- Job: seat a lathe chuck on its spindle and close the gear space. Heights run forward from the seating face.
- Spindle: D1-4, taper 63.513 mm at the face, 7.125° a side, flange 117 mm; 30 mm bar passes through.
- Three studs at 48, 168 and 288° on an 82.6 mm circle: 15.9 mm shank 3.5 mm deep, then M10 × 1 to 15.5 mm; set up to a turn either way; 5 kN pull each. An M6 × 10 lock screw stands 11.5 mm beside each, clockwise seen from the front.
- Front half: joint at 32.5 mm, register 101 mm, 4 deep; six M6 × 25 screws on 111 mm, every 60° from 30°, 10 mm of thread in the front half; 5 × 16 dowel at 120° on 113 mm.
- Its hub, 45 mm, ends at 38.5 mm; a spiral ring round it has its back at 40 mm. Grease for the pinions comes down a channel in the hub at 300°.
- Three radial pinions at 60, 180 and 300°, 32.5 mm high: journal 25.95 mm (radius 51 to 59), pilot 8.95 mm (24.5 to 33), 6.2 kN on the pilot, 1.2 kN outward on a 32 × 1.5 mm half ring at radius 54.
- Wet chips outside.
- Yearly need: 3,000.

Everything hangs on two faces, so taper and seating face are ground with the front half screwed on. The blank is a C45 forging, turned, milled and tapped.

A raised ring, 64 mm across, stands 0.05 mm behind the spiral ring. It also closes the three 9 mm pilot holes into full bores. A pilot presses there with 6,200 / (8.95 × 7.2), about 95 MPa, so ring and holes are induction hardened. The journals lie in open half seats, each with a slot for its half ring.

Stud holes are blind, which keeps chips out of the gears. They are threaded to 18 mm, with a 5 mm deep counterbore, so a stud can go one turn deeper than its 15.5 mm. The tap drill runs on to 19.5 mm.

The screw heads would break through the flange's edge, so six round bays let them pass; their seats lie 17.5 mm forward of the seating face.

The part in build123d (millimetres):

```python
"""Rear body. z runs forward from the chuck's front face, so the seating face, the brief's zero, is at z = -69."""

from math import cos, radians, sin, tan
from build123d import *

FIT = 0.02  # the bodies on each other
END_FLOAT = 0.05  # each side of the scroll
CLEAR = 0.25  # between round faces that don't guide
EDGE = 0.5
BREAK = 0.3
BODY_R, BORE_R = 62.5, 17.5
JOINT_Z, RIM_Z = -36.5, -57.5
SEAM_EDGE = 0.6
HUB_Z, HUB_GAP, BORE_END_Z = -30.5, 1, -43
HUB_R = 22.5
REGISTER_R = 50.5
SPIGOT_H = 3
THRUST_R, THROAT_R = 32, 24  # the rear body's ring, which backs the scroll, and its widened bore
PINION_ANGLES = (60, 180, 300)
NIPPLE_ANGLE = 300
CHANNEL_W, CHANNEL_DEPTH = 5, 0.8  # grease channels across the ring to the pinions
SCREW_D = 6
SCREW_CLEAR_D, HEAD_CLEAR_D, TAP_DRILL_D, TAP_ROOM = 6.6, 10.5, 5, 2.5  # their holes
SCREWS, SCREW_R, SCREW_ANGLE = 6, 55.5, 30  # one each side of each pinion
SCREW_Z = -51.5
SCALLOP_D, SCALLOP_R = 20, 60  # blunt-edged bays in the flange, which let the heads pass
DOWEL_D = 5
DOWEL_IN = 10
DOWEL_R, DOWEL_ANGLE, DOWEL_ROOM = 56.5, NIPPLE_ANGLE - 180, 1  # its holes balance the front half's grease way, which lies opposite
BACK_Z, BACK_R, FLANGE_R = -69, 57, 58.5  # seating face
TAPER_D, TAPER_ANGLE, TAPER_L = 63.513, 7.125, 13  # short taper
STUD_R = 41.3
STUD_ANGLES = (48, 168, 288)
STUD_THREAD = 10
STUD_PITCH = 1
STUD_HOLE_D, STUD_SEAT_L, STUD_HOLE_L, STUD_DRILL_L = 16, 5, 18, 19.5  # blind; a stud can be set a turn either way
LOCK_OFFSET = 11.5
LOCK_SEAT_L = 6.5
LOCK_HOLE_L = 18.5
THRUST_Z = -29
TOE_R = 33
SEAT_D, MOUTH_D = 26, 33
PILOT_D = 9
PILOT_HOLE_L = 8.5
CHAMBER_D, CHAMBER_Z, SEAT_Z = 24, 32.5, 47  # room round the teeth, its floor, and the floor of the seat
RING_D = 32
RING_T = 1.5
RING_Z, RING_PLAY = 54, 0.1
UP = (Align.CENTER, Align.CENTER, Align.MIN)
BACK = Plane((0, 0, BACK_Z), (1, 0, 0), (0, 0, -1))


def polar(r, angle):
    return Vector(r * cos(radians(angle)), r * sin(radians(angle)))


def seat(angle):
    """A pinion's place: z outward along its axis, x toward the chuck's face."""
    return Plane((0, 0, JOINT_Z), (0, 0, 1), polar(1, angle)).location


def taper(z):
    """Radius of the spindle socket."""
    return TAPER_D / 2 - (z - BACK_Z) * tan(radians(TAPER_ANGLE))


def turned(*points):
    """The half section of a round piece, from (radius, z) corners."""
    with BuildSketch(Plane.XZ) as section:
        Polygon(*points, align=None)
    return section.sketch


def seat_bore():
    """A pinion's seat with its countersunk mouth; each body has half of it."""
    mouth_z = BODY_R - (MOUTH_D - SEAT_D) / 2
    with BuildPart() as bore:
        revolve(turned((0, CHAMBER_Z), (CHAMBER_D / 2, CHAMBER_Z), (CHAMBER_D / 2, SEAT_Z), (SEAT_D / 2, SEAT_Z),
                       (SEAT_D / 2, mouth_z), (MOUTH_D / 2 + 1, BODY_R + 1), (0, BODY_R + 1)))
    return bore.part


ring_z, spigot_z, spigot_r = THRUST_Z - END_FLOAT, JOINT_Z + SPIGOT_H, REGISTER_R - FIT / 2
socket_z = BACK_Z + TAPER_L
with BuildPart() as body:
    revolve(turned(
        (BORE_R, HUB_Z - HUB_GAP), (HUB_R + CLEAR, HUB_Z - HUB_GAP), (HUB_R + CLEAR, ring_z), (THRUST_R - EDGE, ring_z),
        (THRUST_R, ring_z - EDGE), (THRUST_R, spigot_z), (spigot_r - EDGE, spigot_z), (spigot_r, spigot_z - EDGE), (spigot_r, JOINT_Z),
        (BODY_R - SEAM_EDGE, JOINT_Z), (BODY_R, JOINT_Z - SEAM_EDGE), (BODY_R, RIM_Z + EDGE), (BODY_R - EDGE, RIM_Z),
        (FLANGE_R, RIM_Z), (BACK_R, BACK_Z + EDGE), (BACK_R - EDGE, BACK_Z), (TAPER_D / 2 + EDGE, BACK_Z),
        (taper(BACK_Z + EDGE), BACK_Z + EDGE), (taper(socket_z), socket_z), (THROAT_R, socket_z), (THROAT_R, BORE_END_Z),
        (BORE_R, BORE_END_Z)))
    # Pinion seats, each with its pilot hole, a slot for its half ring and a grease channel
    with Locations(*map(seat, PINION_ANGLES)):
        add(seat_bore(), mode=Mode.SUBTRACT)
        with Locations((0, 0, CHAMBER_Z)):
            CounterSinkHole(PILOT_D / 2, PILOT_D / 2 + BREAK, PILOT_HOLE_L, 90)
        with Locations((0, 0, RING_Z + RING_T / 2)):
            Cylinder(RING_D / 2 + CLEAR, RING_T + 2 * RING_PLAY, mode=Mode.SUBTRACT)
        with Locations((ring_z - JOINT_Z, 0)):
            Box(2 * CHANNEL_DEPTH, CHANNEL_W, TOE_R, align=UP, mode=Mode.SUBTRACT)
    with Locations((0, 0, JOINT_Z)), Locations(polar(DOWEL_R, DOWEL_ANGLE)):
        Hole(DOWEL_D / 2, DOWEL_IN + DOWEL_ROOM)
    with Locations(BACK), PolarLocations(SCALLOP_R, SCREWS, SCREW_ANGLE):
        CounterSinkHole(SCALLOP_D / 2, SCALLOP_D / 2 + EDGE, RIM_Z - BACK_Z, 90)
    with Locations(BACK), PolarLocations(SCREW_R, SCREWS, SCREW_ANGLE):
        CounterBoreHole(SCREW_CLEAR_D / 2, HEAD_CLEAR_D / 2, SCREW_Z - BACK_Z)
    # Blind tapped holes for the studs and their lock screws
    with Locations(BACK), PolarLocations(STUD_R, len(STUD_ANGLES), -STUD_ANGLES[0]):
        CounterBoreHole(STUD_THREAD / 2, STUD_HOLE_D / 2, STUD_SEAT_L, STUD_HOLE_L)
        Hole((STUD_THREAD - STUD_PITCH) / 2, STUD_DRILL_L)
        with Locations((0, LOCK_OFFSET)):
            CounterBoreHole(SCREW_D / 2, HEAD_CLEAR_D / 2, LOCK_SEAT_L, LOCK_HOLE_L)
            Hole(TAP_DRILL_D / 2, LOCK_HOLE_L + TAP_ROOM)

result = body.part
```
